- Closes a wrist-worn electronics pod, holds its boards down, and opens for service without loose screws.
- Datum: middle of the pod's underside, x along the arm, z up.
- Base: 54 x 26, corner radius 6, parting at z = 3.5. Its lip is 51.1 x 23.1, up to z = 6.1. Barbs at x = ±9, 4 long, reach y = ±12.1 near z = 4.7; those on +y are square, those on -y are 45 degree ramps.
- Upper board: top at z = 8.3. Pegs of 2.4 at (±21.5, ±7.5) rise to 10.3, each with a foam ring 4.4 across and 2 thick.
- Radio module 16 x 10, centred at x = 15.4, top at 10.5.
- Flat links 4.5 x 1.5 pass at x = 0 on +y (z = 5.6) and x = 13.6 on -y (z = 2.15). The base's notch for the second is 4.9 wide and open above.
- Thumb pressure, knocks, sweat. Yearly need: 100.

The radio's top at 10.5 sets the height. I put the crown at 12, with a roof of 1.9, and sink a pocket over the module that leaves 1.2. That is the roof's thinnest place, along with the four peg bores. A uniform thick roof would make the whole pod taller.

It is printed in resin, crown down, so no support scars the seat of the lip. Walls are 1.3, which leaves 0.15 round the lip.

Short tubes under the roof end at 9.65 and squeeze the foam rings from 2 to 1.35. The boards can't rattle, and the foam lifts the lid against its barbs. The lid's edge stops 0.2 above the base's, so it can be pressed that much further to latch.

On the ramp side a shallow recess leads a blade into a 5 mm slot at the parting, where a twist lifts the lid. Opposite, a notch clears the upper link. A small tongue closes the base's notch over the lower one.

The model, in build123d:

```python
"""Centre lid."""

import math
from build123d import *

POD_WIDE = 26
POD_HIGH = 12
CENTRE_LONG = 54
CENTRE_ROUND = 6
PARTING = 3.5
EDGE = 1.2
WALL = 1.3
FLOOR = 1.2
ROOF = 1.9
PLAY = 0.15
SIDE = POD_WIDE / 2
SEAM = 0.25
CEILING = POD_HIGH - ROOF
BARB, BARB_LONG, BARB_Z, OVERTRAVEL = 0.4, 4, PARTING + 1.2, 0.2  # the lids' snaps; foam lifts each lid against them, and it can be pressed so much further to latch
CENTRE_SNAPS = (-9, 9)
PRY_LONG, PRY_HIGH, PRY_DEEP = 11, 3.2, 0.6  # the recess in the centre lid's side runs down to the parting
BLADE_HIGH = 0.8
PRY_BLADE = 5
LINK_WIDE = 4.5
LINK_THICK = 1.5
GROMMET_HIGH = 2.7
GROMMET_SUNK = 0.4
NOTCH = LINK_WIDE + 0.4
NOTCH_HIGH = LINK_THICK + 0.4
BOARD = 0.8
DRIVER_Z = 3.2
STACK_HIGH = 3.5
PEG_OUT = 2
PEG_ROOM = OVERTRAVEL + 0.3
CONTROL_Z = DRIVER_Z + BOARD + STACK_HIGH
POSTS, POST_D, PEG_D, PEG_PLAY = [(x, y) for x in (-21.5, 21.5) for y in (-7.5, 7.5)], 4.4, 2.4, 0.3
RADIO_X, RADIO_LONG, RADIO_WIDE, RADIO_HIGH = 15.4, 16, 10, 2.2
LEAD_AT, LEAD_Z = (13.6, -3.5), FLOOR - GROMMET_SUNK + GROMMET_HIGH / 2  # the power link comes in at this height, and is soldered into the driver board from below
CELL_LEAD_Z = 5.6
FOAM = 2
FOAM_SQUEEZE = 0.65
BOTTOM = (Align.CENTER, Align.CENTER, Align.MIN)


def slab(long, wide, corner, high):
    """A plate with round corners that stands on z = 0."""
    plan = Face.make_rect(long, wide)
    return Solid.extrude(plan.fillet_2d(corner, plan.vertices()), (0, 0, high))


def wedges(xs, opens, room=0.0):
    """A pod's snaps, each with a 30 degree lead-in: square hooks on one long side, 45 degree ramps on the side that opens. With room, the grooves that take them."""
    root, tip, high, long = SIDE - WALL - PLAY - 0.05, SIDE - WALL + BARB, BARB_Z + 0.1 + room, BARB_LONG + 6 * room
    section = lambda ramp: [(root, BARB_Z - (tip - root) * ramp), (tip + room, BARB_Z + room * ramp), (tip + room, high), (root, high + (tip + room - root) / math.tan(math.radians(30)))]
    return [Solid.extrude(Face(Wire.make_polygon([(x - long / 2, side * y, z) for y, z in section(side == opens)])), (long, 0, 0)) for side in (-1, 1) for x in xs]


def cap(long, corner, edge, snaps, opens):
    """A pod's lid, with the grooves for the barbs."""
    with BuildPart() as part:
        with BuildSketch(Plane.XY.offset(POD_HIGH)):
            RectangleRounded(long, POD_WIDE, corner)
        extrude(amount=PARTING + OVERTRAVEL - POD_HIGH)
        fillet(part.edges().group_by(Axis.Z)[-1], edge)
        chamfer(part.edges().group_by(Axis.Z)[0], SEAM)
        with BuildSketch(Plane.XY.offset(PARTING)):
            RectangleRounded(long - 2 * WALL, POD_WIDE - 2 * WALL, corner - WALL)
        extrude(amount=CEILING - PARTING, mode=Mode.SUBTRACT)
        add(wedges(snaps, opens, 0.1), mode=Mode.SUBTRACT)
    return part.part


def notch(x, y, wide, z0, z1, long=6):
    """A gap in a pod's long wall."""
    return Pos(x, y, z0) * Solid.make_box(wide, long, z1 - z0, Plane((-wide / 2, -long / 2, 0)))


def hold_downs(posts, z):
    """The lid's tubes, which go over the pegs and press a foam ring onto the board whose top is at z"""
    low = z + FOAM - FOAM_SQUEEZE
    return [Pos(*at, low) * Solid.make_cylinder(POST_D / 2, CEILING - low + 0.1) for at in posts]


def peg_bores(posts, z):
    """The tubes' bores, which run on into the roof where the pegs reach it"""
    return [Pos(*at, z) * Solid.make_cylinder(PEG_D / 2 + PEG_PLAY, PEG_OUT + PEG_ROOM) for at in posts]


def pry():
    """The recess that leads a blade into the slot at the parting; twisted there, it lifts the centre lid off its ramps."""
    recess = Plane.XZ.offset(POD_WIDE / 2 - PRY_DEEP) * Pos(0, PARTING) * slab(PRY_LONG, 2 * PRY_HIGH, 0.8, 1)
    return [recess, notch(0, -SIDE, PRY_BLADE, 0, PARTING + BLADE_HIGH)]


with BuildPart() as part:
    add(cap(CENTRE_LONG, CENTRE_ROUND, EDGE, CENTRE_SNAPS, -1))
    with Locations((RADIO_X, 0, PARTING)):  # room for the radio module
        Box(RADIO_LONG + 1, RADIO_WIDE + 0.8, CONTROL_Z + BOARD + RADIO_HIGH + 0.3 - PARTING, align=BOTTOM, mode=Mode.SUBTRACT)
    add(hold_downs(POSTS, CONTROL_Z + BOARD))
    add(peg_bores(POSTS, CONTROL_Z + BOARD), mode=Mode.SUBTRACT)
    add([notch(0, SIDE, NOTCH, 0, CELL_LEAD_Z + NOTCH_HIGH / 2), *pry()], mode=Mode.SUBTRACT)
    add(notch(LEAD_AT[0], WALL / 2 - SIDE, LINK_WIDE, LEAD_Z + NOTCH_HIGH / 2, PARTING + OVERTRAVEL + SEAM, WALL))  # a tongue closes the base's notch over the power link

result = part.part
```
